To bring up the next sample, the operator of a spectrophotometer pulls a knob, and this part joins that knob to the carriage inside. The carriage has a 6.05 mm hole 12 mm deep, followed by an M4 thread 11.5 mm long; the knob is 20 mm long and has an M4 thread of the same length; and on the way the part passes a 7.4 mm hole in steel, a felt with a 6 mm hole and a 6.8 mm hole in plastic. Pushed in, the carriage's front face is 57.3 mm behind the instrument's front and can go 0.3 mm further, and the knob must not touch the front; the stroke is 45 mm, the pull at most 10 N, the same force may act sideways on the knob about 70 mm from the carriage, spills are water or ethanol, and 2,000 are made a year.

The rod passes on a small pull, but a hand also leans on it sideways. It is stainless 303, which resists spills and machines easily. The shank is 6 mm bar left at its full size, so only the ends are turned down and threaded M4.

The shank is 72.5 mm long: 12 mm sit in the carriage and 60.5 mm stand out. That leaves the knob 60.5 - 57.3 - 0.3 = 2.9 mm from the instrument's front at the end of its travel.

The seated shank takes the sideways load. 10 N at 70 mm bends the 6 mm section with 700 / 21.2 = 33 MPa. If only the threaded end held the rod, its 3 mm relief would see 700 / 2.65 = 264 MPa, and could stay bent.

Each thread is 10 mm long overall, with a relief of 1.5 mm at its root so that the shoulder pulls up tight. The 6 mm shank fills the felt's hole, which keeps light out, and runs clear of the other two.

The part in build123d (millimetres):

```python
"""Pull rod."""

from build123d import *

LOW = (Align.CENTER, Align.CENTER, Align.MIN)
ROD_D = 6
ROD_L = 72.5
ROD_THREAD = 10

with BuildPart() as rod:
    Cylinder(ROD_D / 2, ROD_L, align=LOW)
    with Locations((0, 0, -ROD_THREAD)):
        Cylinder(2, ROD_L + 2 * ROD_THREAD, align=LOW)
    ends = rod.edges().filter_by(GeomType.CIRCLE).group_by(Axis.Z)
    chamfer(ends[0] + ends[-1], 0.5)
    with Locations((0, 0, -0.75), (0, 0, ROD_L + 0.75)):  # thread reliefs
        Cylinder(ROD_D / 2, 1.5, mode=Mode.SUBTRACT)
        Cylinder(1.5, 1.5)

result = rod.part
```
